- Job: the plain lens, without power, that a pair of metal glasses is sold with. An optician later replaces it.
- It sits in a wire rim with a V groove, 110° and 0.45 mm deep. The groove's root lies 0.55 mm inside the rim's outer line.
- That line, from the lens centre (x away from the nose, z up), runs in tangent arcs through (26.4, 9.5), (21.8, 18.4), (14, 22.5), (-12.5, 21.6), (-19, 18.6), (-26.8, 3.8), (-22.7, -11.4), (-14.2, -20.3), (-6.4, -23.5), (18.9, -16.7), (22.7, -11.6).
- The rim lies on a sphere of 150 mm radius, centred behind the lens. A screw closes it round the lens like a hoop.
- Rims vary slightly from one to the next.
- At most 7 g. Wiped daily, sometimes dropped.
- 20,000 a year.

Weight and drops decide the material. At 1.8 mm thick the lens weighs about 4.2 g in polycarbonate; glass would be 8.8 g, over the limit, and brittle. Polycarbonate scratches under daily wiping, so both faces get a clear hard coat.

The wall is even and follows the rim's 150 mm sphere, which keeps the bevel central in the edge all the way round.

A moulded outline would not follow each rim, so a round blank is moulded, coated and then edged to the traced groove. The blank is 58 mm across; the lens's farthest corner is 28.2 mm from the centre, leaving 0.8 mm to cut.

The bevel is a 110° vee, 0.02 mm over the groove all round, so the closing rim pulls taut. Its ridge is blunted to 0.15 mm wide. The ridge then stays off the groove's root, and the flanks carry the load.

The part in CadQuery (millimetres):

```python
"""Left lens. Its bevel bears on both flanks of the rim's groove."""

from math import radians, sqrt, tan
import cadquery as cq

BASE_R = 150  # base curve of rims and lenses
RIM_POINTS = [(26.4, 9.5), (21.8, 18.4), (14, 22.5), (-12.5, 21.6), (-19, 18.6), (-26.8, 3.8),
              (-22.7, -11.4), (-14.2, -20.3), (-6.4, -23.5), (18.9, -16.7), (22.7, -11.6)]
RIM_T = 1
GROOVE, BEVEL = 0.45, 110  # the standard vee of eyewire, and the V bevel that lens edgers cut
LENS_T, BLANK_D, RIDGE_W = 1.8, 58, 0.15  # a lens without power; its blunt ridge stays off the groove's root
LENS_OVER = 0.02  # edged this much over the traced groove all round, so that the rim is taut
LENS_APEX = RIM_T - GROOVE - LENS_OVER


def rim_path():
    """The closed line of the rim's outer face, on the base curve."""
    points = [cq.Vector(x, BASE_R - sqrt(BASE_R**2 - x * x - z * z), z) for x, z in RIM_POINTS]

    def chain(heading):
        arcs = []
        for start, end in zip(points, points[1:] + points[:1]):
            arcs.append(cq.Edge.makeTangentArc(start, arcs[-1].tangentAt(1) if arcs else heading, end))
        return arcs

    upward = cq.Vector(1, 0, 0).cross(cq.Vector(0, BASE_R, 0) - points[0]).normalized()
    return cq.Wire.assembleEdges(chain(upward + chain(upward)[-1].tangentAt(1)))  # its two ends meet without a kink


def rim_section(path):
    """The plane across the rim at the split: x points into the lens, y to the face, z back along the wire."""
    point, heading = path.positionAt(0), path.tangentAt(0)
    return cq.Plane(origin=point, xDir=heading.cross(cq.Vector(0, BASE_R, 0) - point), normal=-heading)


def lens_blank():
    """A round meniscus without power, the same for both sides."""
    def on_face(radius, x):
        return (x, BASE_R - sqrt(radius**2 - x * x))

    front, back = BASE_R + LENS_T / 2, BASE_R - LENS_T / 2
    return (
        cq.Workplane("XY")
        .moveTo(*on_face(front, 0))
        .threePointArc(on_face(front, BLANK_D / 4), on_face(front, BLANK_D / 2))
        .lineTo(*on_face(back, BLANK_D / 2))
        .threePointArc(on_face(back, BLANK_D / 4), on_face(back, 0))
        .close()
        .revolve(360, (0, 0, 0), (0, 1, 0))
    )


ridge, flank = (LENS_APEX + half / tan(radians(BEVEL / 2)) for half in (RIDGE_W / 2, LENS_T))
rim = rim_path()
edging = (
    cq.Workplane(rim_section(rim))
    .polyline([(ridge, RIDGE_W / 2), (flank, LENS_T), (0, LENS_T), (0, -LENS_T), (flank, -LENS_T), (ridge, -RIDGE_W / 2)])
    .close()
    .sweep(cq.Workplane(obj=rim), transition="transformed")
)
lens = lens_blank().cut(edging)

result = cq.Workplane(obj=max(lens.solids().vals(), key=lambda solid: solid.Volume()))
```
